This is the stud on which a fitter clamps an M8 cable lug, up to 5 mm thick, to a live copper foot, with 10 N·m on a 13 mm nut. Taking the foot's underside as datum: the foot is 2 mm thick with an 8.4 mm hole; above it come lug, 1.6 mm washer, 2 mm split washer and 6.8 mm nut; below it lies a moulded web 3.8 mm thick with a hexagonal hole 13.2 mm across flats, then an open pocket 21 mm wide, and an earthed panel at 14 mm that needs 8 mm of air. The bolt must not turn or drop out with its nut off, and must hold the foot if the cable lifts it; 60,000 a year.

Ten newton-metres on M8 pulls about 10 / (0.2 x 0.008) = 6,250 N, which a moulded web would creep under. So the hexagon neck, 13 mm across flats, is 4.0 mm long, 0.2 mm more than the web, and bears on the copper itself with about 69 MPa. The same hexagon stops the bolt turning.

Under it, a flange 18 mm across and 2 mm thick catches the web if the cable lifts. It ends 6 mm below the foot, leaving exactly 8 mm to the panel.

A knurl of 8.5 mm, 1.8 mm long, presses into the foot's hole and holds the bolt while the nut is off. The shank is 20 mm long: foot, lug, washers and nut take 17.4 mm. The thread starts at 3.5 mm, clear of the foot.

Flange, neck and shank suit cold heading in C10C steel, with knurl and thread rolled, then zinc plating.

The part in CadQuery (millimetres):

```python
"""Terminal bolt, drawn upside down. z = 0 bears on the foot's underside, and +z points down to the panel."""

import math

import cadquery as cq

BOLT_WEB = 3.8
TERMINAL_D = 8
TERMINAL_L = 20
CUP_D, CUP_H = 5.5, 0.3  # the hollow in the rolled tip
BOLT_NECK_AF, BOLT_NECK_PLAY = 13, 0.2  # keyed in the base against turning, and longer than the web is thick
KNURL_D = 8.5
KNURL_L = 1.8
FLANGE_D, FLANGE_T, FLANGE_R = 18, 2, 0.5  # catches under the web when a cable lifts the foot
POINT = 0.6
BOLT_NECK_L = BOLT_WEB + BOLT_NECK_PLAY


def shank(d, length):
    return cq.Workplane("XY").circle(d / 2).extrude(-length).faces("<Z").edges().chamfer(POINT)


neck = cq.Workplane("XY").polygon(6, BOLT_NECK_AF / math.cos(math.pi / 6)).extrude(BOLT_NECK_L)
flange = (
    cq.Workplane("XY", origin=(0, 0, BOLT_NECK_L))
    .circle(FLANGE_D / 2)
    .extrude(FLANGE_T)
    .faces(">Z")
    .edges()
    .fillet(FLANGE_R)
)
knurl = cq.Workplane("XY").circle(KNURL_D / 2).extrude(-KNURL_L)
cup = cq.Solid.makeCone(CUP_D / 2, CUP_D / 2 - CUP_H, CUP_H, pnt=cq.Vector(0, 0, -TERMINAL_L))

bolt = neck.union(flange).union(knurl).union(shank(TERMINAL_D, TERMINAL_L)).cut(cq.Workplane(obj=cup))

result = bolt
```
